In a robot's wrist, a small shaft carries the drive of the last axis across the bending joint, from a ring gear running in oil to a mitre gear running in grease. Distances are along the shaft, in mm, from the mitre-side face of the first bearing.

- Two 6000 bearings (10 × 26 × 8), at 0 to 8 and 13 to 21.
- A lip seal for a 14 mm shaft, between the bearings.
- Mitre gear from −9 to −0.5: bore 8, with a flat 3.2 from the centre. It is pressed on against a 0.5 shim. Its mate turns just beyond −9.
- Ring gear from 21.5 to 39: bore 10, with a flat 4 from the centre. It sits on a 0.5 shim and must come off to change it.
- Nothing may reach past 43.
- Torque 2 N·m rated, 4.1 N·m peak, reversing, at about 510 rpm.
- 1,200 a year.

The neighbours leave 5 mm between the bearings, and that space does two jobs. A 14 mm collar there is the shoulder for both inner rings and the land on which the seal runs.

From the collar the shaft steps down to 10 mm for the bearings and the ring gear, and to 8 mm for the mitre gear. The 8 mm step starts 0.2 mm inside the bearing, so the gear and shim press on the ring and not on the shaft.

Flats drive both gears, since keyways would cut deep into shafts this thin. Taking the flatted end as a 7.2 mm round, 4.1 N·m gives 56 MPa in shear, well within 42CrMo4.

The shaft is turned, the flats are milled, and journals, gear seats and seal land are ground. It ends at 38.5 mm, half a millimetre inside the ring gear. An M4 thread, 12 mm deep, takes an end screw that clamps gear, shim and bearing to the collar.

The ring gear has to slide off again. At the bearing size of 10.01 mm, the shaft would hold the gear's 10 mm bore in a press fit of 0.01 mm. So it is ground to 9.99 mm from 20.8 mm, just inside the second bearing, to its end.

The model, in FreeCAD:

```python
"""Transfer shaft of the last axis, J6. It lies along z, with the mitre-side face of the first bearing at z = 58."""

import math

import FreeCAD as App
import Part
from FreeCAD import Vector

FINE_LEAD = 0.3
PRESS = 0.015
JOURNAL_PRESS = 0.01
GEAR_SLIP = 0.01  # on the diameter: the ring gear slides off to change its shim
SHIM, NIP = 0.5, 0.2  # shims are picked at assembly; the journal ends short by the nip, so that the mitre gear's shim bears on the ring
PITCH = 0.7  # ISO 261, M4

GEAR_MODULE = 0.8
J6_FINAL, J6_WHEEL = 17, 83  # teeth
EZ = Vector(0, 0, 1)


def revolved(profile):
    """A closed profile in the XZ plane turned about the z axis."""
    face = Part.Face(Part.makePolygon(profile + profile[:1]))
    return face.revolve(Vector(0, 0, 0), EZ, 360)


def stepped(steps, edge):
    """The profile of a turned piece from its steps (diameter, from, to), with a lead-in on every edge that stands out."""
    points = [Vector(d / 2, 0, z) for d, a, b in steps for z in (a, b)]
    points += [Vector(0, 0, steps[-1][2]), Vector(0, 0, steps[0][1])]
    profile = []
    for before, here, after in zip(points[-1:] + points[:-1], points, points[1:] + points[:1]):
        a, b = here - before, after - here
        if here.x and a.cross(b).y < 0 and min(a.Length, b.Length) > 2 * edge:
            a.normalize()
            b.normalize()
            profile += [here - a * edge, here + b * edge]
        else:
            profile.append(here)
    return profile


def tapped(d, depth, end):
    """What a tapped hole takes away, going down along the z axis from end."""
    r = d / 2
    core = round(d - PITCH + 0.01, 1) / 2
    drilled = depth + 3 * PITCH
    point = core / math.tan(math.radians(59))
    profile = [
        (0, -drilled - point), (core, -drilled), (core, -depth),
        (r, -depth), (r, 1), (0, 1),
    ]
    return revolved([Vector(x, 0, end + z) for x, z in profile])


J6_SHAFT_Y = -GEAR_MODULE * (J6_FINAL + J6_WHEEL) / 2
SLEEVE_FROM = 18
TRANSFER_BEARING_Z = SLEEVE_FROM - J6_SHAFT_Y
TRANSFER_COLLAR = TRANSFER_BEARING_Z + 8, TRANSFER_BEARING_Z + 13  # between the two bearings; the oil seal runs on it
J6_RING_Z = TRANSFER_COLLAR[1] + 8
J6_RING_BACK = 97
MITRE_FRONT, MITRE_BACK, MITRE_BORE, MITRE_FLAT, RING_FLAT, TRANSFER_END = 9, SLEEVE_FROM - SHIM, 8, 3.2, 4, J6_RING_BACK - 0.5
TRANSFER_SHAFT = [
    (MITRE_BORE + PRESS, MITRE_FRONT - J6_SHAFT_Y, TRANSFER_BEARING_Z + NIP),
    (10 + JOURNAL_PRESS, TRANSFER_BEARING_Z + NIP, TRANSFER_COLLAR[0]),
    (14, TRANSFER_COLLAR[0], TRANSFER_COLLAR[1]),
    (10 + JOURNAL_PRESS, TRANSFER_COLLAR[1], J6_RING_Z - NIP),
    (10 - GEAR_SLIP, J6_RING_Z - NIP, TRANSFER_END),
]

mitre_flat = Part.makeBox(3, 20, 13.5, Vector(MITRE_FLAT, -10, MITRE_BACK - J6_SHAFT_Y - 14))
ring_gear_flat = Part.makeBox(3, 20, 19, Vector(RING_FLAT, -10, J6_RING_Z + 5))
end_screw = tapped(4, 12, TRANSFER_END)

part = revolved(stepped(TRANSFER_SHAFT, FINE_LEAD))
for cutter in (mitre_flat, ring_gear_flat, end_screw):
    part = part.cut(cutter)

result = part
Part.show(result)
```
